Design the strip that holds the lower edge of a cabinet's long side panel. The cabinet is a hospital cart, so expect knocks from feet and daily wet wiping.

Heights count from the top of the base plate, depths from the cabinet's outer face, and lengths from the middle of the side. The strip stands on the base plate, which has M4 threads 14 mm deep into the cabinet, at 115 mm to each side. Corner posts begin at 185 mm to each side.

The panel is 2 mm sheet and slides down from above between the posts. Its outer face lies at a depth of 2 mm and its lower edge at a height of 2 mm. A 3.4 mm hole in it, at mid-length and 6 mm up, is there to secure it with an M3 screw. Behind one panel an air filter begins 17 mm up. Yearly need: 600.

The panel arrives from above and needs support along its whole edge, so I use a continuous groove. One extruded 6063-T6 section gives groove and foot together. It is sawn to 369.4 mm, which leaves 0.3 mm at each post, then drilled and anodised.

The groove is 2.4 mm wide, with its floor at the panel's 2 mm height. Its inner leg is 13 mm high and the outer lip 9.5 mm, so a panel held against the taller leg is guided in. The leg also stays 4 mm below the filter.

A foot 21 mm deep and 2.5 mm thick reaches past the base plate's threads and has two 4.5 mm holes over them.

At mid-length the outer lip has a clearance hole and the 3.5 mm inner leg is tapped M3. The screw passes through the panel and stops it from rising.

CAD program (CadQuery, mm):

```python
"""Long sill."""

import cadquery as cq

LENGTH = 450
EDGE_R = 40
CORNER_X = LENGTH / 2 - EDGE_R
SHEET, RECESS = 2, 2
GROOVE_PLAY = 0.2
SILL_LIP, SILL_SCREW_Z = 9.5, 6
SILL_FLOOR, SILL_LEG, SILL_LEG_H, SILL_FOOT, SILL_FOOT_T, SILL_HOLE_IN, SILL_HOLE_END = 2, 3.5, 13, 21, 2.5, 14, 70
CLEAR = {2: 2.4, 3: 3.4, 4: 4.5, 5: 5.5, 6: 6.6, 10: 11, 12: 13.5}


def outline(points):
    """A polygon; a third number rounds that corner."""
    corners = [p[:2] for p in points]
    sketch = cq.Sketch().polygon(corners + corners[:1])
    for x, y, *radius in points:
        if radius:
            sketch = sketch.reset().vertices(cq.selectors.NearestToPointSelector((x, y, 0))).fillet(radius[0])
    return sketch.reset()


SILL_GROOVE = (RECESS - GROOVE_PLAY, RECESS + SHEET + GROOVE_PLAY)
SILL_BACK = SILL_GROOVE[1] + SILL_LEG
SILL_SECTION = [(0, 0, 0.5), (SILL_FOOT, 0, 0.5), (SILL_FOOT, SILL_FOOT_T, 0.5), (SILL_BACK, SILL_FOOT_T, 1), (SILL_BACK, SILL_LEG_H, 0.5), (SILL_GROOVE[1], SILL_LEG_H, 1),
                (SILL_GROOVE[1], SILL_FLOOR), (SILL_GROOVE[0], SILL_FLOOR), (SILL_GROOVE[0], SILL_LIP, 0.5), (0, SILL_LIP, 0.5)]
SILL_PLAY = 0.3  # at each end
half = CORNER_X

part = (
    cq.Workplane("YZ", origin=(SILL_PLAY - half, 0, 0))
    .placeSketch(outline(SILL_SECTION))
    .extrude(2 * (half - SILL_PLAY))
)
foot_holes = (
    cq.Workplane("XY", origin=(0, 0, -1))
    .pushPoints([(i * (half - SILL_HOLE_END), SILL_HOLE_IN) for i in (-1, 1)])
    .circle(CLEAR[4] / 2)
    .extrude(SILL_FOOT_T + 2)
)
screw = cq.Workplane("XZ", origin=(0, 0, SILL_SCREW_Z))
part = (
    part.cut(foot_holes)
    .cut(screw.circle(3 / 2).extrude(-SILL_BACK))
    .cut(screw.circle(CLEAR[3] / 2).extrude(-RECESS))
)

result = part
```
